A toy drone's camera hangs under the nose in a two-part housing that the user tilts by hand from level to straight down; design the upper half, with y forward and z up from the middle of the tilt axis. Trunnions of 3.0 mm reach in from x = ±10.2 to ±7.8 mm, each with a 3 x 1 mm O-ring that must give friction, and the body's chin lies 6.5 mm above the axis and its wall 6.5 mm behind. The camera is 8 x 8 mm, lies between y = 4 and 7 mm with a 6.0 mm lens in front, carries a foam pad 1.2 mm thick on top, and sends a flat flex up into the body. The lower half meets this one at z = 0, with 1.4 x 5 mm screws coming up at x = ±6.9, y = 5.4 mm. We build 200,000 a year.

The housing splits through the tilt axis, so each half closes over the trunnions from its own side and nothing has to be sprung apart. The chin leaves this half no room to come down from above: it goes on from the front, turned straight down, and is swung up to level before the lower half closes from below. This half is injection moulded in ABS with 1.2 mm walls.

Its back is round about the axis with a radius of 6.0 mm, which keeps 0.5 mm clear of chin and wall as it turns. A small rib on the roof ends 0.02 mm short of the chin and stops the camera at level. A slot 6.4 mm wide runs from the back to just past the axis, so the flex stays free through the tilt.

The O-rings sit in seats of 4.6 mm, which squeeze their section by 20 %. The roof's inside is 0.8 mm above the camera, so the foam is squeezed by a third and presses the camera down. Two ribs 3.1 mm apart locate it fore and aft. The screws bite in two 4.4 mm posts.

The part in CadQuery (millimetres):

```python
"""Camera top."""

import math
import cadquery as cq

WALL, RIB, DRAFT, RIB_DRAFT = 1.1, 1.1, 1.0, 0.8
PLAY = 0.2  # between mouldings that move on each other
SHUT_DRAFT = 3.0  # the edges of openings in upright walls, where the mould's halves shut on each other
SMALL_SCREW = dict(d=1.4, length=5, head=2.7, high=1.16, pilot=1.1, clear=1.6, sunk=3.0)
CAMERA_W = 20.0
CAMERA_R = 6.0
CAMERA_L = 11.0
CAMERA_GAP = 0.5
CAMERA_WALL = 1.2
TRUNNION_D = 3.0
TRUNNION_L = 2.4
IMAGER_Y, LENS_D = (4.0, 7.0), 6.0
CAMERA_SCREWS = [(6.9, 5.4), (-6.9, 5.4)]
FLEX_SLOT_W, RING_T, RING_SQUEEZE = 6.4, 1.0, 0.2


def tan(degrees):
    return math.tan(math.radians(degrees))


def rib(x0, x1, y0, y1, root_z, tip_z, draft=RIB_DRAFT):
    """A rib, pad or window of that plan at its tip, wider toward its root."""
    spread = 2 * abs(tip_z - root_z) * tan(draft)
    return (
        cq.Workplane("XY", origin=((x0 + x1) / 2, (y0 + y1) / 2, root_z))
        .rect(x1 - x0 + spread, y1 - y0 + spread)
        .workplane(offset=tip_z - root_z)
        .rect(x1 - x0, y1 - y0)
        .loft(ruled=True)
    )


def cross_rib(x0, x1, y, root_z, tip_z, wide=RIB):
    return rib(x0, x1, y - wide / 2, y + wide / 2, root_z, tip_z)


def boss(x, y, d, root_z):
    """A round boss: d across at its tip, on the parting plane."""
    cone = cq.Solid.makeCone(d / 2, d / 2 + root_z * tan(RIB_DRAFT), root_z, cq.Vector(x, y, 0), cq.Vector(0, 0, 1))
    return cq.Workplane(obj=cone)


def pilot(x, y, size, depth, lead=0.15):
    """The cored hole that a screw of that size forms its thread in: d across half way down."""
    d, taper = size["pilot"], depth / 2 * tan(RIB_DRAFT)
    return (
        cq.Workplane("XZ")
        .polyline([
            (0, -0.05),
            (d / 2 + taper + lead + 0.05, -0.05),
            (d / 2 + taper, lead),
            (d / 2 - taper, depth),
            (0, depth),
        ])
        .close()
        .revolve(360, (0, 0, 0), (0, 1, 0))
        .translate((x, y, 0))
    )


def camera_body(inset=0.0):
    """The upper half of the housing, or the room in it."""
    r = CAMERA_R - inset

    def plan(z):
        drawn_in = inset + z * tan(DRAFT)
        return (
            cq.Sketch()
            .rect(CAMERA_W - 2 * drawn_in, CAMERA_L + CAMERA_R + 4 - 2 * drawn_in)
            .vertices()
            .fillet(2.5 - drawn_in)
            .moved(cq.Location(cq.Vector(0, (CAMERA_L - CAMERA_R - 4) / 2, z)))
        )

    block = cq.Workplane("XY").placeSketch(plan(-inset), plan(7)).loft(ruled=True)
    return (
        cq.Workplane("YZ")
        .moveTo(0, -r)
        .lineTo(CAMERA_L + 1, -r)
        .lineTo(CAMERA_L + 1, r)
        .lineTo(0, r)
        .threePointArc((-r, 0), (0, -r))
        .close()
        .extrude(CAMERA_W, both=True)
        .intersect(block)
    )


wall, stop = CAMERA_R - WALL / 2, CAMERA_GAP - 0.02

half = camera_body().cut(camera_body(CAMERA_WALL))

# collar round the lens
collar_r = LENS_D / 2 + 1.2
half = half.union(
    cq.Workplane("XZ", origin=(0, CAMERA_L + 1, 0))
    .moveTo(-collar_r, 0)
    .threePointArc((0, collar_r), (collar_r, 0))
    .close()
    .extrude(1.5)
)

# trunnion pads, screw bosses, imager ribs and the stop on top
pad = rib(CAMERA_W / 2 - TRUNNION_L + 0.3, CAMERA_W / 2 - 0.5, -2.9, 3.6, CAMERA_R - 1.15, 0)
half = half.union(pad).union(pad.mirror("YZ"))
for x, y in CAMERA_SCREWS:
    half = half.union(boss(x, y, 4.4, wall))
for y in (IMAGER_Y[0] - 0.6, IMAGER_Y[1] + 0.6):
    half = half.union(cross_rib(-3.5, 3.5, y, wall, 3.2))
half = half.union(rib(-2, 2, 8, 9.2, wall, CAMERA_R + stop))

# for the trunnions, for the friction rings, which they squeeze, and for the lens
trunnions = cq.Workplane("YZ").circle((TRUNNION_D + PLAY) / 2).extrude(CAMERA_W, both=True)
ring = (
    cq.Workplane("YZ", origin=(CAMERA_W / 2 - RING_T - 0.1, 0, 0))
    .circle(TRUNNION_D / 2 + RING_T * (1 - RING_SQUEEZE))
    .extrude(3)
)
lens = cq.Workplane("XZ", origin=(0, IMAGER_Y[1] + 1.5, 0)).circle((LENS_D + 0.1) / 2).extrude(-6)
half = half.cut(trunnions).cut(ring).cut(ring.mirror("YZ")).cut(lens)

# flex slot
half = half.cut(rib(-FLEX_SLOT_W / 2, FLEX_SLOT_W / 2, -CAMERA_R - 1, 1.0, CAMERA_R + 1, 1.0, SHUT_DRAFT))

for x, y in CAMERA_SCREWS:
    half = half.cut(pilot(x, y, SMALL_SCREW, 4.6))

result = half
```
